- The fixed drum of a wrap-spring brake that holds a shutter curtain without power.
- Datum: the seat in the gear housing, z = 0.
- Housing: bore 37.8 mm; three slots 62 degrees wide at the mouth and 60.5 at the floor, 120 apart, have floors at z = 0 and open to a steel tube of 43 mm bore.
- A steel spacer, 37 mm outside and 35 inside, presses down at z = 4 with about 38 N.
- Spring: 1.2 mm wire, 6.7 turns, free bore 19.5 mm, pushed on from the front. It needs 0.5 mm of stretch and is 11.6 mm long.
- Turning dogs sweep radii 12.5 to 16.1, from z = 4.75 forward; their disc is at z = 20.75.
- A 12 mm shaft turns through the middle at 484 rpm.
- Load: 0.42 Nm held; 21 W of friction heat for 90 s.
- 60,000 a year, pressed in five levels at most.

Friction heat rules out plastic, and the spring would wear a soft drum. I use sintered steel, hardened, ground where the spring runs and soaked in oil.

The drum is 20 mm across, which stretches the spring by 0.5 mm, and 14 mm long. A lead-in, 0.4 mm deep over 1.1 mm, lets the coil slide on. Behind it, a step of 23.6 mm stops the coil and stays inside the dogs' sweep.

The foot is 37 mm across and 4 mm thick, below the dogs. Three lugs of 60 degrees reach through the housing's slots to within 0.15 mm of the tube. They take the torque and lead heat outward. The whole collar weighs about 55 g and stores some 27 J/K, so 21 W × 90 s heats it by about 70 K before any loss. That figure needs a test with grease in place.

The 12.4 mm bore leaves the shaft 0.4 mm of play.

CAD program (CadQuery, mm):

```python
"""Brake collar. Its z = 0 is the step's front face, 6.5 mm in front of the brief's datum."""

from math import cos, radians, sin
import cadquery as cq

TUBE_D = 45
TUBE_WALL = 1
BORE = TUBE_D - 2 * TUBE_WALL
UNIT_D = BORE - 0.3  # of all that slides into the tube
LEAD_IN = (0.4, 1.1)  # 20 degrees, for the brake spring
DOG_ANGLES = (60, 180, 300)
DRUM_D, DRUM_BORE, DRUM_L, DOG_LAP = 20, 12.4, 14, 2.5
FOOT_D, FOOT_T, FOOT_LUG = 37, 4, 60  # the collar's foot stores the heat of lowering, and its three lugs pass it to the tube
BRAKE_DOG_R = (12.5, 16.1)


def level(z):
    return cq.Workplane("XY", origin=(0, 0, z))


def polar(r, angle):
    return r * cos(radians(angle)), r * sin(radians(angle))


def sector(plane, r0, r1, angle, middle=0):
    """A piece of a ring, angle wide."""
    inner, outer = ([polar(r, middle + k * angle / 2) for k in (-1, 0, 1)] for r in (r0, r1))
    return (
        plane.moveTo(*outer[0])
        .threePointArc(outer[1], outer[2])
        .lineTo(*inner[2])
        .threePointArc(inner[1], inner[0])
        .close()
    )


foot = level(-DOG_LAP).circle(FOOT_D / 2).extrude(-FOOT_T)
for angle in DOG_ANGLES:
    foot = foot.union(sector(level(-DOG_LAP), DRUM_D / 2, UNIT_D / 2, FOOT_LUG, angle + 60).extrude(-FOOT_T))
foot = foot.edges("|Z").fillet(0.5)

step_r = BRAKE_DOG_R[0] - 0.7  # a step, past which the discs' dogs reach
drum = (
    cq.Workplane("XZ")
    .polyline([
        (0, -DOG_LAP),
        (step_r, -DOG_LAP),
        (step_r, 0),
        (DRUM_D / 2, 0),
        (DRUM_D / 2, DRUM_L - LEAD_IN[1]),
        (DRUM_D / 2 - LEAD_IN[0], DRUM_L),
        (0, DRUM_L),
    ])
    .close()
    .revolve(360, (0, 0, 0), (0, 1, 0))
)

bore = level(-DOG_LAP - FOOT_T).circle(DRUM_BORE / 2).extrude(FOOT_T + DOG_LAP + DRUM_L)

result = foot.union(drum).cut(bore)
```
